Two sprung rope-sheath seats slide in a nylon frame, and something must stop them from leaving it when a rope goes slack. The frame's end face is 19 mm long and 17 mm high. Measured from its left edge and mid-height, the seats come out at 13.5 mm along and 3.6 mm above and below the middle.

Each seat is a hexagon, 6 mm across flats, with a round neck of 4.6 mm that slides out through the face. At the end of its travel a spring presses it outward with about 2 N. The frame is solid up to 9.5 mm along. Lock nuts on the necks come as near as 4.5 mm to the face. The part must come off to change a spring, inside a dry case; 60 are needed a year.

The load is only 2 N a seat, so a flat plate is enough. I cut it by laser from 2 mm aluminium 5052, which needs no tool and stays flat when screwed down on printed nylon.

It measures 18 × 16 mm with 1.5 mm corners. Two 5 mm holes pass the 4.6 mm necks with 0.2 mm all round and catch the hexagons by 0.5 mm at each flat. They lie 7.2 mm apart, leaving 2.2 mm of metal between them.

Two 2.4 mm holes for 2.2 mm tapping screws sit 8 mm to the side of the necks, where the frame is solid. The plate and a screw head 1.8 mm high together stand 3.8 mm off the face, inside the 4.5 mm that the lock nuts leave.

The model, in build123d:

```python
"""Seat keeper. x runs along the frame's end face, from 2 mm to the left of its left edge; y runs up from mid-height, and z out from the face."""

from build123d import *

PLATE_T = 2
KEEPER_SCREWS = [(7.5, 4), (7.5, -4)]
DRUM_R = 3.6
DRUM_Y = (13, 18)
SLIDER_NECK = 4.6
ADD = Mode.ADD
CUT = Mode.SUBTRACT
HERE = Location()


def barrel(d, z, mode=ADD, place=HERE):
    """A cylinder between two heights."""
    with Locations(place * Pos(0, 0, sum(z) / 2)):
        Cylinder(d / 2, abs(z[1] - z[0]), mode=mode)


def slab(size, z, radius, mode=ADD, place=HERE):
    """A rectangle with round corners, extruded between two heights."""
    with BuildSketch(Plane(place).offset(z[0])) as section:
        RectangleRounded(*size, radius)
    extrude(section.sketch, z[1] - z[0], mode=mode)


ROPE_Y = sum(DRUM_Y) / 2
CLEAR_D = 2.4

with BuildPart() as keeper:
    slab((18, 16), (0, PLATE_T), 1.5, ADD, Pos(12.5, 0))
    for side in (1, -1):
        barrel(SLIDER_NECK + 0.4, (0, PLATE_T), CUT, Pos(ROPE_Y, side * DRUM_R))
    for y, z in KEEPER_SCREWS:
        barrel(CLEAR_D, (0, PLATE_T), CUT, Pos(y, z))

result = keeper.part
```
